- Road wheel of a 1.2 N toy buggy, pushed onto its axle by a child and never taken off in use.
- Axle: plain 2 mm steel, its ends chamfered 0.3 mm, 16 mm above the floor. At least 9.5 mm of it stands out past the neighbouring piece, whose end face is the datum.
- That neighbour may be a pulley 18 across, with its rim ending 1 mm inside the datum. A rubber band is stretched over the wheel into its groove, so leave 2 mm or more between rim and tyre.
- The deck's edges stand at least 17.5 mm before and behind the axle.
- Outward room: 20 mm from the datum.
- Load: 0.3 N each; up to 5.8 mN m if one wheel takes the whole stalled drive; falls from 0.7 m.
- Should look like an off-road tyre on a spoked rim.
- Four per car, 120,000 a year.

Tyre and rim are one moulding in PP, which is tough enough for falls and saves a second piece. Hard PP grips a smooth floor less well than rubber; I accept that for so light a car.

The wheel is 32 mm across, twice the axle's height, and 13 mm wide. Its back is hollow, with a tyre wall that grows from 1.2 mm at its open edge to 1.9 mm at the crown, and six thin gussets tie the hub to the spokes.

The hub stands 2.5 mm out at the back, which keeps the tyre 3.5 mm from the pulley's rim. Its bore is 9.5 mm deep and ends at a step, whose edge catches the axle's chamfer, so the axle's depth sets itself. The grip is a 3.3 mm land of 1.9 mm, longer than a stiffer plastic would need.

The mould parts near the crown. Tread blocks are drafted away from that line on both sides, so the tread needs no slides.

CAD program (CadQuery, mm):

```python
"""Wheel: z = 0 at the tyre's back, with z pointing outward; the hub's end, which meets the datum where 9.5 mm of axle stands out, is at z = -2.5."""

import math
import cadquery as cq

WHEEL_D = 32
BORE_D, GUIDE_D, LEAD_IN = 1.9, 2.02, 0.3
WHEEL_GRIP = 3.3
DRAFT = 1
ROOT_FILLET = 0.4           # half the radius of the corners inside the hollow back
WHEEL_W, WHEEL_PARTING = 13, 5
TYRE_R, TYRE_WALL, TYRE_TAPER = 15.4, 1.3, 0.6
SIDEWALL_Z, FACE_UNDER, SHOULDER_R = 12.1, 10.9, 2
CROWN_R, CROWN_W = 15.75, 2.7               # the ribbed band round the middle
CROWN_RIBS, CROWN_RIB_W = 80, 0.7
BLOCKS, BLOCK_W, BLOCK_FOOT_R, BLOCK_Z, BLOCK_EDGE_R = 20, 2.7, 12.8, 12.8, 1.2
RIM_D, SPOKES, SPOKE_W = 23, 6, 2.2
WINDOW_R, WINDOW_CORNER = (5.2, 10), 0.8
STUD_D, STUD_R, NUT_AF, NUT_LINE, DIMPLE = 1, 3.5, 3.8, 0.6, 0.4
WHEEL_HUB_D, HUB_OUT = 4.8, 2.5
WHEEL_BORE_L, WHEEL_CORE_D = 9.5, 1.4       # the axle stops on a step in the bore
GUSSET_T, GUSSET_H, GUSSET_R = 0.9, 5, 10   # ribs behind the spokes


def lean(height):
    """What a drafted face of this height gives up."""
    return height * math.tan(math.radians(DRAFT))


def outline(points):
    """The face inside these corners."""
    return cq.Sketch().polygon([*points, points[0]])


def turned(section):
    """The section, drawn as radius and height, revolved round the axle."""
    return cq.Workplane("XZ").placeSketch(section).revolve(360, (0, 0, 0), (0, 1, 0))


def guide_length(length, grip, through=True):
    """From a bore's mouth to the land that grips."""
    return length - grip - LEAD_IN * through


def press_bore(length, grip, through=True):
    """The room of a bore for a 2 mm shaft that enters at z = 0: lead-in, drafted guide, and the land that grips."""
    r, guide, land = BORE_D / 2, GUIDE_D / 2, guide_length(length, grip, through)
    mouth = guide + lean(land) / 2
    return turned(outline([(0, 0), (mouth + LEAD_IN, 0), (mouth, LEAD_IN), (guide, land - LEAD_IN), (r, land), (r, land + grip),
                           *[(r + LEAD_IN, length)] * through, (0, length)]))


def tread(count, width, bottom, top, inner_r, start=0):
    """Radial bars round the wheel, widest at the end nearer to the mould's parting."""
    wide, narrow = sorted((bottom, top), key=lambda z: abs(z - WHEEL_PARTING))
    slim = width / 2 - 2 * lean(top - bottom)
    bar = (
        cq.Workplane("YZ", origin=(inner_r, 0, 0))
        .polyline([(-width / 2, wide), (width / 2, wide), (slim, narrow), (-slim, narrow)])
        .close()
        .extrude(WHEEL_D / 2)
        .val()
    )
    return cq.Workplane("XY").polarArray(0, start, 360, count).eachpoint(lambda loc: bar.moved(loc))


def tread_ring(radius, bottom, top, inner_r, edge_r=0):
    """The drafted ring that trims a row of bars to the tyre's round."""
    section = outline([(inner_r, bottom), *[(radius - lean(abs(z - WHEEL_PARTING)), z) for z in (bottom, top)], (inner_r, top)])
    if edge_r:
        section = section.vertices(cq.selectors.NearestToPointSelector((radius, top, 0))).fillet(edge_r)
    return turned(section)


crown_top, inside_r, hub_r = WHEEL_PARTING + CROWN_W, TYRE_R - TYRE_WALL, WHEEL_HUB_D / 2
shoulder_r, bore = TYRE_R - TYRE_TAPER, press_bore(WHEEL_BORE_L, WHEEL_GRIP, through=False)
rows = [(tread(BLOCKS, BLOCK_W, crown_top, BLOCK_Z, BLOCK_FOOT_R), tread_ring(CROWN_R, crown_top, BLOCK_Z, BLOCK_FOOT_R - 1, BLOCK_EDGE_R)),
        (tread(BLOCKS, BLOCK_W, 0, WHEEL_PARTING, inside_r, 180 / BLOCKS), tread_ring(CROWN_R, 0, WHEEL_PARTING, inside_r)),
        (tread(CROWN_RIBS, CROWN_RIB_W, WHEEL_PARTING, crown_top, TYRE_R), tread_ring(WHEEL_D / 2, WHEEL_PARTING, crown_top, inside_r))]

# tyre and rim
wheel = turned(
    outline([(0, -HUB_OUT), (WHEEL_HUB_D, -HUB_OUT), (WHEEL_HUB_D, 0), (TYRE_R - lean(WHEEL_PARTING), 0),
             (TYRE_R, WHEEL_PARTING), (CROWN_R, WHEEL_PARTING),
             (CROWN_R - lean(CROWN_W), crown_top), (TYRE_R - lean(CROWN_W), crown_top), (shoulder_r, SIDEWALL_Z),
             (RIM_D / 2 + DIMPLE, SIDEWALL_Z), (RIM_D / 2, WHEEL_W), (0, WHEEL_W)])
    .vertices(cq.selectors.NearestToPointSelector((shoulder_r, SIDEWALL_Z, 0)))
    .fillet(SHOULDER_R)
)

# outer blocks, staggered inner blocks, and the fine ribs of the crown
for bars, ring in rows:
    wheel = wheel.union(ring.intersect(bars))

# hollow back, round the hub
room = turned(
    outline([(hub_r - lean(FACE_UNDER + HUB_OUT), -HUB_OUT), (inside_r, -HUB_OUT), (inside_r, 0),
             (shoulder_r - TYRE_WALL, FACE_UNDER), (hub_r, FACE_UNDER)])
    .vertices(">Y")
    .fillet(2 * ROOT_FILLET)
)
wheel = wheel.cut(room)

# gussets
gusset = (
    cq.Workplane("XY", origin=(0, 0, FACE_UNDER - GUSSET_H))
    .rect(hub_r, GUSSET_T)
    .workplane(offset=GUSSET_H)
    .rect(2 * GUSSET_R, GUSSET_T + 2 * lean(GUSSET_H))
    .loft()
)
for k in range(SPOKES // 2):
    wheel = wheel.union(gusset.rotate((0, 0, 0), (0, 0, 1), 360 * k / SPOKES))

# windows between the spokes
face = cq.Workplane("XY", origin=(0, 0, FACE_UNDER))
spokes = face.polarArray(RIM_D / 4, 0, 360, SPOKES).box(
    RIM_D / 2, SPOKE_W, WHEEL_W - FACE_UNDER, centered=(True, True, False), combine=False
)
windows = (
    face.circle(WINDOW_R[1])
    .circle(WINDOW_R[0])
    .extrude(WHEEL_W - FACE_UNDER)
    .cut(spokes)
    .edges("|Z")
    .fillet(WINDOW_CORNER)
)
wheel = wheel.cut(windows)

# mock nut and studs
across_corners = 1 / math.cos(math.radians(30))
nut = (
    cq.Workplane("XY", origin=(0, 0, WHEEL_W))
    .polygon(6, NUT_AF * across_corners)
    .polygon(6, (NUT_AF - 2 * NUT_LINE) * across_corners)
    .extrude(-DIMPLE)
)
studs = (
    cq.Workplane("XY", origin=(0, 0, WHEEL_W))
    .polarArray(STUD_R, 180 / SPOKES, 360, SPOKES)
    .circle(STUD_D / 2)
    .extrude(-DIMPLE)
)
wheel = wheel.cut(nut).cut(studs)

# stepped bore
step = WHEEL_BORE_L - HUB_OUT
core = cq.Workplane("XY", origin=(0, 0, step)).circle(WHEEL_CORE_D / 2).extrude(FACE_UNDER - step, taper=DRAFT)
wheel = wheel.cut(bore.translate((0, 0, -HUB_OUT))).cut(core)

result = wheel
```
